- Two motor-driven hooks hold an autoclave door shut. Each hook's arm turns on a pin between two of these lugs.
- Datum: the pin's axis, which is vertical and common to all four lugs.
- Front plate: 304, with its rear face 25 mm in front of the axis. The arm reaches forwards through a slot in it, 22 mm high.
- Arm: 20 mm thick, with a bush flange of 1 mm; it swings 16°.
- Pin: 16 mm, hardened, with 46 mm of grip over both lugs and the gap.
- A rod that ties the two arms passes behind the pin, and comes within 30 mm of the axis.
- To the right, a neighbouring bracket begins 34 mm from the axis.
- Load: each hook pulls its pin forwards with 9.1 kN, half on each lug; 1.5 times that in the pressure test.
- Quantity: 2,400 a year.

The hook pulls forwards, so I put the lugs behind the front plate. Steam then presses them against it, and their welds mainly hold them in place.

The lug is a flat piece of 304, laser-cut and welded to the plate beside the arm's slot. Its thickness follows from the pin: (46 - 22) / 2 = 12 mm. That leaves 1 mm of play for the arm and its bush flange.

- **Foot:** 44 mm wide, bearing on the plate with 4,550 / (44 x 12) = 8.6 MPa.
- **Pin hole:** 4,550 / (16 x 12) = 24 MPa, or 36 MPa in the test.
- **Rear end:** slightly tapered, with 16 mm corner radii. It keeps 10 mm of metal behind the pin, yet stays within 20 mm of the axis, so the tie rod passes 10 mm away.

Four separate holes would never line up after welding. They are cut small and reamed together in place, so both arms turn on one axis.

CAD program (build123d, mm):

```python
"""Lock lug."""

from build123d import *

PLATE_T = 15
BEAM_T = 12
PIN_D = 16
PIVOT = (152, 40)
X, Y, Z = Vector(1, 0, 0), Vector(0, 1, 0), Vector(0, 0, 1)


def across(axis, at):
    return Plane.YZ.offset(at) if axis == X else Plane.XZ.offset(-at) if axis == Y else Plane.XY.offset(at)


def outline(points, plane=Plane.XY):
    """A polygon; a third number rounds that corner."""
    with BuildSketch(plane) as s:
        Polygon(*[p[:2] for p in points], align=None)
        for u, v, r in (p for p in points if len(p) > 2 and p[2]):
            fillet(s.vertices().sort_by_distance((u, v, 0))[0], r)
    return s.sketch


def plate(axis, points, span, mode=Mode.ADD):
    extrude(outline(points, across(axis, span[0])), span[1] - span[0], dir=axis, mode=mode)


with BuildPart() as p:
    plate(Z, [(-22, PLATE_T - PIVOT[1]), (22, PLATE_T - PIVOT[1]), (18, 18, 16), (-18, 18, 16)], (0, BEAM_T))
    Hole(PIN_D / 2)

result = p.part
```
